The hatch lid of a field drone swings on a hinge hidden inside the body. This arm joins the lid to the hinge and has to get round the hatch's rim. 100 are needed a year.

All sizes are from the hinge axis, lid shut; "inward" is towards the hatch.
- Axis: a knurled friction barrel, 8 mm in diameter and 11 long, which resists with 1 N m.
- Lid ring: its flat underside is 23.5 mm above the axis, with M3 screws coming down 42 and 50 mm inward.
- Rim: its edge is 34 mm inward and fills the heights from 17 to 20.5 mm.
- A wall 33 mm inward has a slot 9.2 mm wide, from 50 mm below the axis to 11.5 above.
- The lid opens 105° and then rests on a 4 mm pin, 15.9 mm inward and 8.5 mm above the axis.
- The gasket pushes the lid up with 35 N here.

Only a shape that turns about the hinge axis can pass the rim at every angle, so the main member is an arc centred on that axis. Its inner radius is 42 mm. The rim's nearest corner is √(34² + 20.5²) = 39.7 mm away, which leaves 2.3 mm.

A 6 mm spoke runs from the barrel down to the arc. It swings through the slot as the lid opens, and its flank meets the stop pin at 105°. The plate is 8 mm thick, which leaves 0.6 mm on each side in the slot.

The arc is 6.5 mm deep. At its widest it carries 35 N x 45 mm = 1.6 N m on a modulus of 56 mm³, or 28 MPa, and about 42 MPa beside the blind screw hole, so it hardly bends and the gasket stays squeezed.

Being flat, it is laser-cut from 7075 plate. The barrel's seat is then reamed for a press fit. The toe is tapped M3: right through at 50 mm, and blind at 42 mm, where the arc lies beneath.

The model, in FreeCAD:

```python
"""Gooseneck."""

import math
import FreeCAD as App
import Part
from FreeCAD import Vector


def sin(a):
    return math.sin(math.radians(a))


def cos(a):
    return math.cos(math.radians(a))


def polar(r, a):
    return r * cos(a), r * sin(a)


M3_THREAD = 6
BITE = 0.04  # knurls, spring pins and sprung contacts are larger than this over their holes when free
LAND_Z = 67.5
GASKET_GAP = 3
LID_RING_Z = LAND_Z + GASKET_GAP
HINGE_Y = 199
HINGE_Z = 47
BARREL = (8, 11)
KNUCKLE_R = 6.5
NECK_RADII, GOOSENECK_W, SPOKE_T, SPOKE_ANGLE, TOE_T, TOE_Y = (42, 48.5), 8, 6, 273, 4.5, 145
LID_SCREWS = [(0, 149), (0, 157)]

DOWN = Vector(0, 0, -1)


def tapped_hole(at):
    """The room of a blind M3 hole that runs down from a point."""
    thread = Part.makeCylinder(1.5, M3_THREAD, at, DOWN)
    drill = Part.makeCylinder(1.25, M3_THREAD + 1.5, at, DOWN)
    return thread.fuse(drill)


def gooseneck_body():
    """A spoke from the axis, an arc that passes through the hatch, and a toe under the lid ring."""
    inner, outer = NECK_RADII
    top, toe = LID_RING_Z - HINGE_Z, TOE_Y - HINGE_Y

    def on_spoke(radius, side):
        return Vector(0, *polar(radius, SPOKE_ANGLE + side * math.degrees(math.asin(SPOKE_T / 2 / radius))))

    crown = Vector(0, -math.sqrt(inner ** 2 - top ** 2), top)
    throat = Vector(0, -math.sqrt(outer ** 2 - (top - TOE_T) ** 2), top - TOE_T)
    toe_top, toe_bottom = Vector(0, toe, top), Vector(0, toe, top - TOE_T)
    outline = Part.Wire([
        Part.makeLine(on_spoke(KNUCKLE_R, -1), on_spoke(inner, -1)),
        Part.Arc(on_spoke(inner, -1), Vector(0, -inner, 0), crown).toShape(),
        Part.makeLine(crown, toe_top),
        Part.makeLine(toe_top, toe_bottom),
        Part.makeLine(toe_bottom, throat),
        Part.Arc(throat, Vector(0, -outer, 0), on_spoke(outer, 1)).toShape(),
        Part.makeLine(on_spoke(outer, 1), on_spoke(KNUCKLE_R, 1)),
        Part.Arc(on_spoke(KNUCKLE_R, 1), Vector(0, 0, KNUCKLE_R), on_spoke(KNUCKLE_R, -1)).toShape(),
    ])
    body = Part.Face(outline).extrude(Vector(GOOSENECK_W, 0, 0)).translated(Vector(-GOOSENECK_W / 2, 0, 0))
    corners = [throat, *[on_spoke(radius, way) for radius, way in ((inner, -1), (outer, 1), (KNUCKLE_R, -1), (KNUCKLE_R, 1))]]
    edges = [e for e in body.Edges if any(e.CenterOfMass.distanceToPoint(at) < 1e-3 for at in corners)]
    return body.makeFillet(3, edges)


through, blind = [Vector(x, y - HINGE_Y, LID_RING_Z - HINGE_Z) for x, y in LID_SCREWS]
gooseneck = gooseneck_body()
gooseneck = gooseneck.cut(Part.makeCylinder((BARREL[0] - BITE) / 2, GOOSENECK_W + 2, Vector(-GOOSENECK_W / 2 - 1, 0, 0), Vector(1, 0, 0)))
gooseneck = gooseneck.cut(Part.makeCylinder(3 / 2, TOE_T + 2, through, DOWN))
gooseneck = gooseneck.cut(tapped_hole(blind))

result = gooseneck.removeSplitter()
Part.show(result)
```
